Each hip of a walking exoskeleton hangs on two parallel level rods, one 40 mm above the other. A block slides along them to set how far forward the hip stands. Design the rod. Lengths run forward from its rear end.

- Rear end: held in a milled nose from 0 to 30 mm, with two M6 cross screws at 8 and 22 mm. The nose is 30 mm wide, and its bores follow the rod's diameter.
- Sliding block: 44 mm long, clamped by hand. Its middle travels from 175 to 220 mm, with a positive stop at the rear.
- Front end: a 4.8 mm plate with an M8 clear hole ties both tips, carries a strap and stops the block.
- Load on the pair: 340 N down and 380 N sideways at the tips, 100 N down at the block, and 80 N m from the hip drive in the vertical plane.
- Dry, clean sliding; 400 a year.

Bending at the nose decides the diameter. Each rod takes 170 × 0.212 + 50 × 0.19 + 40 = 86 N m vertically and 190 × 0.212 = 40 N m sideways there, 95 N m together. A 19.05 mm bar has a section modulus of 679 mm³, so it sees 140 MPa. A 12.7 mm bar would see about 470 MPa, close to where 7075 yields.

I use ground 7075 bar. Its surface serves as bought, so the lathe only faces it to 242 mm, chamfers both ends by 1 mm and taps the front M8, 14 mm deep. At 242 mm the tip lies level with the block's face at its foremost setting, and the end plate becomes the stop.

Three M6 cross holes are tapped in a jig. Two, at 8 and 22 mm, are for the nose's screws, which also keep the rod from turning. The third, at 147.75 mm, takes a button screw whose 10.5 mm head stops the block at the rear. All three run sideways, near the neutral axis of the vertical bending.

The model, in CadQuery:

```python
"""Depth rod."""

import math
import cadquery as cq

PITCH = {3: 0.5, 4: 0.7, 5: 0.8, 6: 1, 8: 1.25, 10: 1.5, 12: 1.75, 16: 2}  # ISO 261 coarse
TAP_DRILL = {3: 2.5, 4: 3.3, 5: 4.2, 6: 5, 8: 6.8, 10: 8.5, 12: 10.2, 16: 14}
HIP_Y = -385
CROSS_Y = -160
DEPTH_D = 19.05
DEPTH_SEAT = 30
DEPTH_RANGE = (-25, 20)  # the block's travel from HIP_Y, backward and forward
DEPTH_FIX = (8, 22)
NOSE_Y = -55
DEPTH_REAR = CROSS_Y + NOSE_Y + DEPTH_SEAT
THIGH_W = 44
LUG_THREAD = (8, 14)


def half_section(profile):
    """The (radius, z) outline of a round piece, ready to revolve."""
    return cq.Workplane("XZ").polyline(profile).close()


def tapped(d, depth):
    """A blind thread; the tap drill runs two pitches deeper."""
    core, end = TAP_DRILL[d] / 2, depth + 2 * PITCH[d]
    hole = half_section([(0, 0), (d / 2, 0), (d / 2, -depth), (core, -depth), (core, -end), (0, -end - core * math.tan(math.radians(20)))])
    return hole.revolve(360, (0, 0, 0), (0, 1, 0))


DEPTH_FRONT = HIP_Y - DEPTH_RANGE[1] - THIGH_W / 2  # the sling lug on the rods' tips is the front stop
DEPTH_L = DEPTH_REAR - DEPTH_FRONT
DEPTH_STOP = DEPTH_REAR - HIP_Y + DEPTH_RANGE[0] - THIGH_W / 2 - 10.5 / 2  # a screw's head is the rear stop
DEPTH_ROD_PROFILE = [(0, 0), (DEPTH_D / 2 - 1, 0), (DEPTH_D / 2, 1), (DEPTH_D / 2, DEPTH_L - 1), (DEPTH_D / 2 - 1, DEPTH_L), (0, DEPTH_L)]

cross_holes = (
    cq.Workplane("XZ")
    .pushPoints([(0, z) for z in (*DEPTH_FIX, DEPTH_STOP)])
    .circle(6 / 2)
    .extrude(DEPTH_D, both=True)
)

rod = (
    half_section(DEPTH_ROD_PROFILE)
    .revolve(360, (0, 0, 0), (0, 1, 0))
    .cut(cross_holes)
    .cut(tapped(*LUG_THREAD).translate((0, 0, DEPTH_L)))
)

result = rod
```
